We need the lid of a toy quadcopter's body. Datum: body centre, closing plane z = 0, arms at 45°, rotor axes 123.7 mm out.

The lower half has the same outline: waist 75 mm, arms 17.4, pods 28.4 wide, with a lug to 17.2 beyond each axis. Its tongues stand 0.95 mm inside that outline, 1.5 high. Screws of 1.7 mm come up from below: 50 mm out on each arm, to z 4.5, and in each pod at (−10.2, ±8.4) and (13, 0) outward and across from the axis, to z 3.5 at most. The pod screws also clamp a drive plate, top at z 0.

On each axis turns a 19.6 mm gear, its hub rising to z 7, with a 4.1 mm pinion 11.25 inboard, to z 4.5. The blades pass at z 8.7, 21 mm from the axis, and at z 15 at their tips, 73 mm out. Board leads reach z 9.6 in the middle. A 1.6 mm switch knob slides 2 mm at the rear waist, centred on z 0. Its switch, 8.6 mm wide, sits on an upright board 1 mm thick and 6 high, whose rear face is 31.8 mm behind the centre; the lid holds the upper half of both in place. Keep it light; 100,000 a year.

The lid carries little load, so weight decides: polypropylene, injection moulded, 0.8 mm thick. Fed at the crown, the melt runs about 150 mm, round the opening in a pod and down to its far edge. That is some 190 times the wall, which this material manages.

The crown is 15.5 mm high in the middle, over the leads, and falls to 5.5 mm at the pods. Under the blade tips it is about 10 mm high, which leaves them some 5 mm.

A closed roof over a pod would have its inside at 4.7 mm, only 0.2 mm above the pinion, and the gear's hub must come through anyway. Each pod therefore has a keyhole opening, 21.2 mm round the gear with a 5.8 mm notch for the pinion. The lid can then drop over finished drives.

Bosses 3.6 mm across reach down to z 0, with 1.3 mm pilots for the screws; those in the pods clamp the drive plates. A raised band crosses the crown, and each arm has four slots in each flank.

CAD program (build123d, mm):

```python
"""Upper shell."""

import math
from functools import cache
from build123d import *

ROTOR_PITCH = 175
ARM = ROTOR_PITCH / math.sqrt(2)
ARM_ANGLES = {"front right": 45, "front left": 135, "rear left": 225, "rear right": 315}
WAIST = 75
POD_R = 14.2
WALL = 0.8
DRAFT = 0.7
ARM_WIDTH = [(50, 13.6), (60, 11.6), (70, 10.2), (80, 9.3), (92, 8.6), (104, 9), (117, POD_R), (130, POD_R)]  # u, half width
CROWN = [(-10, 15.5), (10, 15.5), (28, 14), (60, 8.6), (82, 6.4), (105, 5.5), (130, 5.5)]  # radius, height
BELLY = [(0, 16), (30, 16), (58, 8.6), (78, 6.6), (104, 5.4), (130, 5.4)]  # radius, depth
FULLNESS = {1: [(0, 2.2), (40, 2.2), (70, 3), (95, 3.2), (110, 5), (130, 5)], -1: [(0, 3), (95, 3), (110, 5), (130, 5)]}
BAND_EDGE = [(-16, 36), (0, 18), (20, 9.5), (40, 7), (70, 5.5)]  # the raised band over the crown: u, v of its edge
BAND_STEP = [(-30, 0), (-10, 0), (0, 2.4), (24, 2.4), (54, 0), (80, 0)]  # u, height of its step
SKIN_SPANS = {1: [(0, 42, 30), (42, 92, 8), (92, ARM, 8)], -1: [(0, 42, 8), (42, 92, 7), (92, ARM, 8)]}  # lofts: from u, to u, sections
LUG_U, LUG_R, LUG_H = 13, 4.2, 4.9
OPENING_R, NOTCH_R = 10.6, 2.9
VENT_U, VENT_PITCH, VENTS, VENT_W, VENT_V, VENT_SILL = 54.5, 4.3, 4, 2, 7.3, 1.6
PILOT_D = 1.3
BOSS_D = 3.6
ROOT_U = 50
ROOT_PILOT = 9.3
NECK_SCREWS = [(-10.2, 8.4), (-10.2, -8.4)]  # they clamp the drive plate between both shells
POD_PILOT = 4
MODULE = 0.3
PINION_TEETH = 11
GEAR_TEETH = 64
CENTRES = MODULE * (PINION_TEETH + GEAR_TEETH) / 2
BOARD_T = 1
SWITCH_L = 8.6
KNOB = 1.6
SWITCH_TRAVEL = 2
SWITCH_Y = -31.8
SWITCH_BOARD_H = 6
ARMS = [Rot(0, 0, angle) for angle in ARM_ANGLES.values()]
PODS = [arm * Pos(ARM, 0) for arm in ARMS]
POD_SCREWS = [*NECK_SCREWS, (LUG_U, 0)]


def along(rows, x, blend=10):
    """The value at x on a line through the rows, whose corners are blended."""
    slopes = [(b[1] - a[1]) / (b[0] - a[0]) for a, b in zip(rows, rows[1:])]
    ramp = lambda t: max(t, 0) + max(blend - abs(t), 0) ** 3 / (6 * blend**2)
    return rows[0][1] + slopes[0] * (x - rows[0][0]) + sum((b - a) * ramp(x - row[0]) for a, b, row in zip(slopes, slopes[1:], rows[1:]))


def ease(x, start, end):
    t = min(max((x - start) / (end - start), 0), 1)
    return t * t * (3 - 2 * t)


def boss(d, tip, root, draft=DRAFT):
    """A round boss or core pin, d across at the height tip, and drafted toward the height root."""
    plane = Plane((0, 0, tip), z_dir=(0, 0, root - tip))
    if not draft:
        return Solid.make_cylinder(d / 2, abs(root - tip), plane)
    return Solid.make_cone(d / 2, d / 2 + abs(root - tip) * math.tan(math.radians(draft)), abs(root - tip), plane)


def pilot(mouth, floor):
    """The cored hole in which a screw cuts its thread."""
    return boss(PILOT_D - 2 * abs(floor - mouth) * math.tan(math.radians(DRAFT)), floor, mouth)


def pad(length, width, tip, root, corner=0, draft=DRAFT):
    """A rib or block, length x width at the height tip, and drafted toward the height root."""
    grow = abs(root - tip) * math.tan(math.radians(draft))
    with BuildPart() as block:
        with BuildSketch(Plane((0, 0, root), x_dir=(1, 0, 0), z_dir=(0, 0, tip - root))):
            if corner:
                RectangleRounded(length + 2 * grow, width + 2 * grow, corner + grow)
            else:
                Rectangle(length + 2 * grow, width + 2 * grow)
        extrude(amount=abs(root - tip), taper=draft)
    return block.part


def half_width(u):
    """Half an arm's width: a hyperbola through the waist, which runs on into neck and pod."""
    share = ease(u, 55, 75)
    return (1 - share) * WAIST**2 / 8 / max(u, 1e-9) + share * along(ARM_WIDTH, u, 6.5)


def skin_height(x, y, side):
    """How far the crown (side 1) or belly (-1) stands from the seam; x runs along the front right arm."""
    u, v, r = max(abs(x), abs(y)), min(abs(x), abs(y)), math.hypot(x, y)
    high = along(CROWN if side > 0 else BELLY, r)
    if side > 0:
        for way in (1, -1):
            beside = way * y - along(BAND_EDGE, way * x)
            high -= along(BAND_STEP, way * x, 7) * ease(beside, -3, 3) * (1 - ease(beside, 2, 40))
    lean = 0.06  # gives the flanks their draft at the seam
    return high * (math.sqrt(1 + lean**2 - (v / half_width(u)) ** along(FULLNESS[side], r)) - lean) / (math.hypot(1, lean) - lean)


def skin_section(spine, edge, side, inset):
    """A section from an arm's middle line to the seam."""
    points, step, sweep_angle, count = [], 1e-4, math.radians(86), 26 if side > 0 else 12
    for k in range(count + 1):
        share = math.sin(sweep_angle * k / count) / math.sin(sweep_angle)
        x, y = (a + share * (b - a) for a, b in zip(spine, edge))
        normal = Vector(skin_height(x - step, y, side) - skin_height(x + step, y, side), skin_height(x, y - step, side) - skin_height(x, y + step, side), 2 * step)
        point = Vector(x, y, skin_height(x, y, side)) - normal.normalized() * inset
        points.append((point.X, point.Y, side * point.Z if k < count else 0))
    return Edge.make_spline(points, parameters=list(range(count + 1)))


@cache
def skin(side, inset=0.0):
    """One half of the body: root, arm and neck are lofted from the waist to each rotor, and closed by a revolve."""
    faces = []
    for turn in (lambda u, v: (u, v), lambda u, v: (-v, u)):
        for start, end, count in SKIN_SPANS[side]:
            sections = []
            for k in range(count + 1):
                even, crowded = k / count, math.sin(math.pi / 2 * k / count) ** 2  # few sections crowd toward the ends, where the lofts meet
                spine = start + (end - start) * (even + (crowded - even) * min(1, 10 / count))
                u = spine + WAIST / math.sqrt(8) * (1 - ease(spine, -60, 75)) / (1 - ease(0, -60, 75))
                sections.append([skin_section(turn(spine, 0), turn(u, way * half_width(u)), side, inset) for way in (1, -1)])
            faces += Shell.make_loft([Wire(halves) for halves in sections]).faces()
        faces.append(Face.revolve(sections[-1][1], 180, Axis((*turn(ARM, 0), 0), (0, 0, 1))))
    faces += [face.rotate(Axis.Z, 180) for face in faces]
    seam = [edge for face in faces for edge in face.edges() if edge.length > 1 and abs(edge.position_at(0.5).Z) < 1e-4]
    return Solid(Shell([*faces, Face(Wire.combine(seam, 1e-3)[0])])).rotate(Axis.Z, 45)


def lug(side, inset=0.0):
    with BuildPart() as dome:
        add(boss(2 * (LUG_R - inset) - 0.6, side * (LUG_H - inset), 0, 4))
        fillet(dome.edges().filter_by(GeomType.CIRCLE).sort_by(Axis.Z)[-1 if side > 0 else 0], 3.2 - inset)
    return Pos(LUG_U, 0) * dome.part


def vents(side):
    """Four slots in each flank of an arm."""
    slot = pad(VENT_W, 8, side * VENT_SILL, side * 11, 0.7, 1)
    return [Pos(VENT_U + k * VENT_PITCH, way * (VENT_V + 4)) * slot for k in range(VENTS) for way in (1, -1)]


def switch_ribs(side):
    """Two ribs that flank the switch, notched for its board."""
    with BuildPart() as ribs:
        with Locations(*[(way * (SWITCH_L + WALL + 0.2) / 2, SWITCH_Y - 2.7) for way in (1, -1)]):
            add(pad(WALL, 10, 0, side * 16))
        with Locations((0, SWITCH_Y + BOARD_T / 2)):
            Box(20, BOARD_T + 0.1, SWITCH_BOARD_H, mode=Mode.SUBTRACT)
    return ribs.part


def knob_slot(side):
    return Pos(0, -WAIST / 2) * pad(KNOB + SWITCH_TRAVEL + 0.8, 4, side * (KNOB / 2 + 0.2), 0, draft=5)


@cache
def upper_shell_features():
    """The outer body, the room in it, and what is cut in from outside."""
    with BuildPart() as outer:
        add(skin(1))
        with Locations(*PODS):
            add(lug(1))
    with BuildPart() as room:
        add(skin(1, WALL))
        add([*(pod * lug(1, WALL) for pod in PODS), knob_slot(1)])
        screws = [(pod * Pos(*place), POD_PILOT) for pod in PODS for place in POD_SCREWS] + [(arm * Pos(ROOT_U, 0), ROOT_PILOT) for arm in ARMS]
        add([switch_ribs(1), *(place * boss(BOSS_D, 0, 12) for place, depth in screws)], mode=Mode.SUBTRACT)
        add([place * pilot(0, depth) for place, depth in screws])
    with BuildPart() as keyhole:
        with BuildSketch(Plane.XY.offset(1)):
            Circle(OPENING_R)
            with Locations((-CENTRES, 0)):
                Circle(NOTCH_R)
        extrude(amount=8)
    return outer.part, room.part, [pod * keyhole.part for pod in PODS] + [arm * slot for arm in ARMS for slot in vents(1)]


outer, room, openings = upper_shell_features()
with BuildPart() as shell:
    add(outer)
    add(room, mode=Mode.SUBTRACT)
    add(openings, mode=Mode.SUBTRACT)

result = shell.part
```
